Beside each label reel an upright bar holds the label's loose end, and a robot lifts bar and label away together. It stands on two Ø5 mm pegs, 16 mm apart and 13.7 mm high, at −2 and 14 mm from the bar's centreline. A spring strip needs M3 threads on the front, 5.5 mm off that line, at heights of 14, 70 and 126 mm. A plastic head with its underside at 218 mm goes over the bar's top: its slot is 9.7 mm wide, and the slot's roof bears at 234.5 mm. It is held by an M4 screw at −4 mm and by two lifting pins with M5 studs at 11 and 37 mm. A knob with an M5 stud goes in the end, 58.3 mm out and 227 mm up. Spare bars hang from a 25.4 mm square rail caught inside the head's hook, also at 58.3 mm. The label pulls with up to 20 N; 6,400 a year, in a damp hall.

Every hole enters an edge or face of one flat shape, so the bar is laser cut from 304 plate, then drilled and tapped in a jig. It resists damp without depending on its black finish.

Thickness follows from the edge holes. At 9.53 mm, a Ø5 thread keeps 2.3 mm of metal on each side. But plate may be rolled several tenths thicker, and the head's slot leaves only 0.2 mm of play: where the plate is over 9.6 mm, its faces above 218 mm must be milled down to that, or the head won't go on. Held by its head, the bar takes 20 N × 200 mm = 4 N m; bent the thin way, with an M3 hole out of its 19 mm width, it sees 17 MPa.

A toe 7 mm high reaches out to 20 mm for the second peg, which passes right through it. The first peg's hole is 16 mm deep. On top, an arm 15.5 mm high runs out inside the head, deep enough for 10 mm of thread. Below it a block ends at 32 mm, leaving 26.3 mm to the hook for the rail. The block has a Ø9 hole.

The part in build123d (millimetres):

```python
"""Tail bar."""

from functools import cache
from build123d import *

TAIL_BAR, TAIL_TOE, TAIL_BLOCK, TAIL_EYE = (19, 9.53, 218), (20, 7), (32, 21, 8), 9  # wide, thick, tall; the toe's reach and height; the block under the head: reach, depth, chamfer; its hole
TAIL_HEAD = (-12.5, 42, 18, 20)
TAIL_HOOK = (58.3, 4, 21, 8)
TAIL_PINS = (11, 37)
TAIL_SCREW = -4
TAIL_ROOF = 3.5
TAIL_STUD = 5
TAIL_THREAD = 10
TAIL_PEGS = (-2, 14)
PEG_D = 5
PEG_LONG = 20
JAW_SCREWS = (14, 70, 126)
JAW_EDGE = 4
PITCH = {3: 0.5, 4: 0.7, 5: 0.8, 6: 1, 8: 1.25, 10: 1.5, 12: 1.75, 16: 2}
CUT = Mode.SUBTRACT


def turned(*outline):
    """A solid of revolution from (diameter, z) corners."""
    with BuildPart() as part:
        with BuildSketch(Plane.XZ):
            with BuildLine():
                Polyline(*[(d / 2, z) for d, z in outline], close=True)
            make_face()
        revolve(axis=Axis.Z)
    return part.part


def ring(bore, d, low, high):
    return turned((bore, low), (d, low), (d, high), (bore, high))


def rods(points, d, low, high):
    """Drilled holes, or bosses, along z."""
    return [Pos(x, y, 0) * rod for rod in [ring(0, d, low, high)] for x, y in points]


def tapped(points, m, z, depth, way=-1):
    """Blind tapped holes from the face at z: the thread, and two pitches of core hole beyond it."""
    core, end = m - PITCH[m], z + way * depth
    hole = turned((0, z), (m, z), (m, end), (core, end), (core, end + way * 2 * PITCH[m]), (0, end + way * 2 * PITCH[m]))
    return [Pos(x, y, 0) * hole for x, y in points]


def moved(place, solids):
    return [place * s for s in solids]


TAIL_TOP = TAIL_BAR[2] + TAIL_HEAD[3] - TAIL_ROOF
TAIL_FEET, TAIL_FRONT = [Pos(x, 0, 0) * Rot(180, 0, 0) for x in TAIL_PEGS], Pos(0, -TAIL_BAR[1] / 2, 0) * Rot(90, 0, 0)
TAIL_END = Pos(TAIL_HOOK[0], 0, TAIL_BAR[2] + TAIL_HEAD[3] / 2 - 1) * Rot(0, 90, 0)
JAW_HOLES, PEG_HOLES = [(TAIL_BAR[0] / 2 - JAW_EDGE, z) for z in JAW_SCREWS], (PEG_LONG - 4, TAIL_TOE[1])  # the second peg passes the toe


@cache
def tail_bar_sketch():
    """Seen from the front: toe, bar, the block under the head, and the arm inside the head."""
    (wide, _, tall), (toe, low), (reach, deep, corner), end = TAIL_BAR, TAIL_TOE, TAIL_BLOCK, TAIL_HOOK[0]
    side = wide / 2
    with BuildSketch() as outline:
        Polygon((-side, 0), (toe, 0), (toe, low), (side, low), (side, tall - deep), (reach - corner, tall - deep), (reach, tall - deep + corner), (reach, tall + 1), (end, tall + 1), (end, TAIL_TOP), (-side, TAIL_TOP), align=None)
        with Locations(((side + reach) / 2, tall - deep / 2 + 2)):
            Circle(TAIL_EYE / 2, mode=CUT)
    return outline.sketch


@cache
def make_tail_bar():
    """Holds the label's end clear of the reel. It stands on two pegs and lifts off with the label."""
    thick = TAIL_BAR[1]
    with BuildPart() as bar:
        extrude(Plane.XZ * tail_bar_sketch(), thick / 2, both=True)
        add([frame * ring(0, PEG_D + 0.1, -deep, 0) for frame, deep in zip(TAIL_FEET, PEG_HOLES)] + moved(TAIL_FRONT, rods(JAW_HOLES, 3, -thick, 0)), mode=CUT)
        add(tapped([(x, 0) for x in TAIL_PINS], TAIL_STUD, TAIL_TOP, TAIL_THREAD) + tapped([(TAIL_SCREW, 0)], 4, TAIL_TOP, TAIL_THREAD), mode=CUT)
        add(moved(TAIL_END, tapped([(0, 0)], TAIL_STUD, 0, TAIL_THREAD)), mode=CUT)
    return bar.part


result = make_tail_bar()
```
